Eight ultrasonic sensors on a panel-washing robot look down for the edge of the glass, and each needs a shield against spray and knocks that leaves its view free. The sensor is an M18 x 1 threaded barrel. It hangs through a 3 mm thick, 26 mm wide strap and ends 24 mm below the strap's underside; a nut holds it from above, and something must hold it from below. On six of the eight that underside is 80 mm above the glass, where clamps stand up 5 mm. The closest two sensors are 55 mm apart. Expect sun, water and light bumps, and 800 pieces a year.

One piece can both shield the sensor and clamp it. I thread its neck M18 x 1 for 11 mm, so it screws up the barrel against the strap and works as the lower nut. Its top face is 26 mm across, the strap's full width.

From there it widens to a skirt 42 mm across with a 2.5 mm wall. Neighbours 55 mm apart keep 13 mm between them. The skirt ends 58 mm below the strap, 34 mm past the sensor's face, and still 22 mm above the glass. The skirt's inner radius is 18.5 mm and the sensor's face takes up 9 mm of it. The 9.5 mm left over those 34 mm keeps the view of the whole face open to 15° each way; from the face's middle alone it is 28°.

It is all round, so I turn it from black acetal rod, carbon-filled against sunlight. That needs no mould and no coating.

The part in build123d (millimetres):

```python
"""Sensor shroud."""

from build123d import *

SENSOR_D = 18
SHROUD_D = 42
SHROUD_LONG = 58
SHROUD_NECK = 11
STRIP_W = 26


def outline(corners, plane=Plane.XZ):
    """A closed outline through corners (a, b), or (a, b, radius) where they are rounded."""
    with BuildSketch(plane) as sketch:
        Polygon(*[c[:2] for c in corners], align=None)
        for c in corners:
            if len(c) > 2:
                fillet(sketch.vertices().sort_by_distance((c[0], c[1], 0))[0], c[2])
    return sketch.sketch


def half_section(*steps):
    """Half the section of a turned piece, through steps (diameter, z) or (diameter, z, chamfer)."""
    corners = []
    for k, step in enumerate(steps):
        here = Vector(step[0] / 2, step[1])
        if len(step) > 2:
            corners += [here + (Vector(n[0] / 2, n[1]) - here).normalized() * step[2] for n in (steps[k - 1], steps[(k + 1) % len(steps)])]
        else:
            corners.append(here)
    return outline([(c.X, c.Y) for c in corners])


with BuildPart() as shroud:
    revolve(half_section((SENSOR_D, 0), (STRIP_W, 0), (SHROUD_D, -8), (SHROUD_D, -SHROUD_LONG, 0.6), (SHROUD_D - 5, -SHROUD_LONG), (SHROUD_D - 5, -SHROUD_NECK),
                         (SENSOR_D, -SHROUD_NECK)), Axis.Z)

result = shroud.part
```
